On the driven side of a dredging hood, a housing has to hold the auger's bearing and seal. Zero is the outer face of the side plate, outward positive. The plate is 6.35 thick, with an 84.4 bore and six M6 threads on a 112 circle. A cassette seal 42 × 72 × 10 lies from −5.9 to 4.1, pushed in from the auger's side. A barrel roller bearing 35 × 72 × 17 lies from 7 to 24, fitted from outside, and must hold the auger endwise. Outside the plate is a chain case full of oil; inside is muddy water, and the two must not mix. The chain's plates begin at 28.5, outside radius 56, and its wheel's rim at 32.5. The chain pulls with 7 kN. 40 a year.

Seal and bearing come from opposite sides, so I keep a thin web of 64 bore between two 72 bores: each has a shoulder. A groove for an internal circlip behind the bearing locks the auger endwise.

An 84 spigot fills the plate's thickness and takes the pull. Less the 1 mm chamfer at its end, it bears on 5.35 mm: 7,000 / (84 × 5.35) = 16 MPa. The flange is 132 across and 10 thick. In its face, inside the screws, lies a groove for a 92 × 2 O-ring. With a sealing threadlocker on the screws, it keeps oil and water apart.

The nose is 88 in diameter, so it stands inside the chain's path. It ends at 30.7, 1.8 mm short of the wheel. It is all round work at low stress: turned from S235 bar, then drilled for six screws.

The model, in OpenSCAD:

```openscad
// Drive housing. Z runs outward along the auger's axis from the auger's middle; the side plate's outer face, the brief's zero, is at z = 315.

$fn = 180;

T6 = 6.35;
CLEAR_6 = 6.6;
HEAD_HALF = 315;
HOOD_HALF = HEAD_HALF - T6;
AUGER_BORE = 72;
BEARING_Y = 322;
BEARING_W = 17;
HOUSING_PILOT = 84;
HOUSING_PCD = 112;
HOUSING_BOLTS = 6;
HOUSING_RING = 92;
AUGER_SEAL_W = 10;
RING_GROOVE_W = 2.8;
RING_GROOVE_H = 1.6;

BEARING_BACK = BEARING_Y + BEARING_W;
clip = BEARING_BACK + 2.65;
eps = 0.01;

function toward(from, to, length) = from + (to - from) / norm(to - from) * length;

// A section to revolve about Z through corners [diameter, z] or [diameter, z, chamfer].
module half_section(corners) {
    n = len(corners);
    p = [for (c = corners) [c[0] / 2, c[1]]];
    polygon([
        for (k = [0 : n - 1])
            each len(corners[k]) > 2
                ? [for (j = [k + n - 1, k + 1]) toward(p[k], p[j % n], corners[k][2])]
                : [p[k]]
    ]);
}

// The groove in a face for a 2 mm O-ring.
module ring_groove(bore) {
    translate([0, 0, -eps])
        rotate_extrude()
            translate([(bore + 2 - RING_GROOVE_W) / 2, 0])
                square([RING_GROOVE_W, RING_GROOVE_H + eps]);
}

// the seal goes in from the auger's side and the bearing from outside
module bearing_housing(mouth) {
    web = HOOD_HALF + AUGER_SEAL_W + 0.5;
    difference() {
        rotate_extrude()
            half_section(concat(
                [
                    [AUGER_BORE, HOOD_HALF, 1],
                    [HOUSING_PILOT, HOOD_HALF, 1],
                    [HOUSING_PILOT, HEAD_HALF],
                    [HOUSING_PCD + 20, HEAD_HALF],
                    [HOUSING_PCD + 20, HEAD_HALF + 10, 1],
                    [88, HEAD_HALF + 10],
                    [88, mouth[0][1], 2]
                ],
                mouth,
                [
                    [AUGER_BORE, BEARING_Y],
                    [64, BEARING_Y],
                    [64, web],
                    [AUGER_BORE, web]
                ]
            ));
        for (k = [0 : HOUSING_BOLTS - 1])
            rotate([0, 0, k * 360 / HOUSING_BOLTS])
                translate([HOUSING_PCD / 2, 0, HEAD_HALF - 1])
                    cylinder(d = CLEAR_6, h = 12);
    }
}

difference() {
    bearing_housing([
        [AUGER_BORE, clip + 4, 1],
        [AUGER_BORE, clip],
        [AUGER_BORE + 3, clip],
        [AUGER_BORE + 3, BEARING_BACK],
        [AUGER_BORE, BEARING_BACK]
    ]);
    translate([0, 0, HEAD_HALF])
        ring_groove(HOUSING_RING);
}
```
